- Visible housing of a cart's touchscreen head, 200 a year.
- Datum: middle of the back's lower edge; y up, z forward.
- Back plate: 3 thick, 261 x 171, centred at y = 89, flush in the rear opening. M4 screws at x = ±122, y = 24, 89 and 154.
- Screen, also centred at y = 89: glass 240 x 160 x 2.5 with 8 mm corners, flush in front and bonded; display body 229 x 149 x 6 behind it.
- Stop button in the top at x = 92, z = 21: 22.3 mm hole, nut 25 across flats.
- Another button's barrel reaches z = 32 at x = 92, y = 48; its lead needs about 17 mm more.
- Two adhesive antennas, 15 x 45, inside the side walls.
- Struck by hands and wiped with cleaners.

Antennas inside rule out metal, and the ledge, six bosses and clean face suit moulding. ABS is tough and comes out in its final colour. A single-cavity mould is enough for 200 a year.

Depth adds up from the back: 32 for the button, about 17 for its lead and 8.5 for the screen, so 58 mm. Outside it is 268 x 178, which puts 3 mm walls round the back plate.

The mould opens forward, so the sides taper by 1 degree. Only the stop button's hole lies across that direction; one slide forms it. The glass sits in a 2.5 mm recess, on a ledge 1.8 thick and about 5 wide.

Bosses 9 mm across take melted-in M4 inserts, because the head is opened for service. They start 3 mm in, where the back plate seats, and a thin rib ties each to the side wall.

The part in CadQuery (millimetres):

```python
"""Head shell."""

import cadquery as cq

PLATE = 3
PANEL_HOLE = 22.3                               # IEC 60947-5-1 mounting hole for 22 mm devices
HEAD_W, HEAD_H, HEAD_D, HEAD_R, HEAD_EDGE, HEAD_WALL = 268, 178, 58, 17, 4, 3
DRAFT = 1                                       # the shell narrows toward the screen
LEDGE, HEAD_BOSS = 1.8, 9
GLASS, GLASS_T, PANEL_BODY = (240, 160, 8), 2.5, (229, 149, 6)
HEAD_STOP = (92, 21)                                    # across, and forward of the head's back
HEAD_SCREWS = [(x, y) for x in (-122, 122) for y in (24, HEAD_H / 2, HEAD_H - 24)]
INSERT_HOLE = 5
INSERT_L = 8


def pad(z, w, h, r, grow=0):
    """A rectangle with round corners, at height z on the middle of the head."""
    sketch = cq.Sketch().rect(w + 2 * grow, h + 2 * grow).vertices().fillet(r + grow)
    return cq.Workplane("XY", origin=(0, HEAD_H / 2, z)).placeSketch(sketch)


def head_room():
    """What the head's shell encloses, up to the ledge that carries the glass."""
    return (
        pad(0, HEAD_W, HEAD_H, HEAD_R, -HEAD_WALL)
        .extrude(HEAD_D - GLASS_T - LEDGE, taper=DRAFT)
        .faces(">Z").edges().fillet(HEAD_WALL / 3)
    )


inside = HEAD_D - GLASS_T - LEDGE
part = (
    pad(0, HEAD_W, HEAD_H, HEAD_R)
    .extrude(HEAD_D, taper=DRAFT)
    .faces(">Z").edges().fillet(HEAD_EDGE)
    .cut(head_room())
)

for x, y in HEAD_SCREWS:                                                                     # bosses, each tied to the wall by a rib
    boss = cq.Solid.makeCone(HEAD_BOSS / 2, HEAD_BOSS / 2 + 0.5, inside - PLATE, pnt=cq.Vector(x, y, PLATE))
    wall = (HEAD_W - HEAD_WALL) / 2 * x / abs(x)
    rib = (
        cq.Workplane("YZ", origin=(x, 0, 0))
        .polyline([(y - 0.6, 2 * PLATE), (y + 0.6, 2 * PLATE), (y + 1.1, inside), (y - 1.1, inside)])
        .close()
        .extrude(wall - x)
    )
    bore = cq.Solid.makeCone(
        INSERT_HOLE / 2, INSERT_HOLE / 2 - 0.4, inside - PLATE - INSERT_L - 2,
        pnt=cq.Vector(x, y, PLATE + INSERT_L + 1),
    )
    part = part.union(cq.Workplane(obj=boss)).union(rib).cut(cq.Workplane(obj=bore))

inserts = (
    cq.Workplane("XY", origin=(0, 0, PLATE))
    .pushPoints(HEAD_SCREWS)
    .circle(INSERT_HOLE / 2)
    .extrude(INSERT_L + 1)
)
stop = (
    cq.Workplane("XZ", origin=(0, HEAD_H, 0))
    .center(*HEAD_STOP)
    .circle(PANEL_HOLE / 2)
    .extrude(2 * HEAD_WALL, both=True)
)

result = (
    part
    .cut(inserts)
    .cut(pad(HEAD_D - GLASS_T, *GLASS, 0.3).extrude(GLASS_T))
    .cut(pad(0, *PANEL_BODY[:2], 2, 0.5).extrude(HEAD_D))
    .cut(stop)
)
```
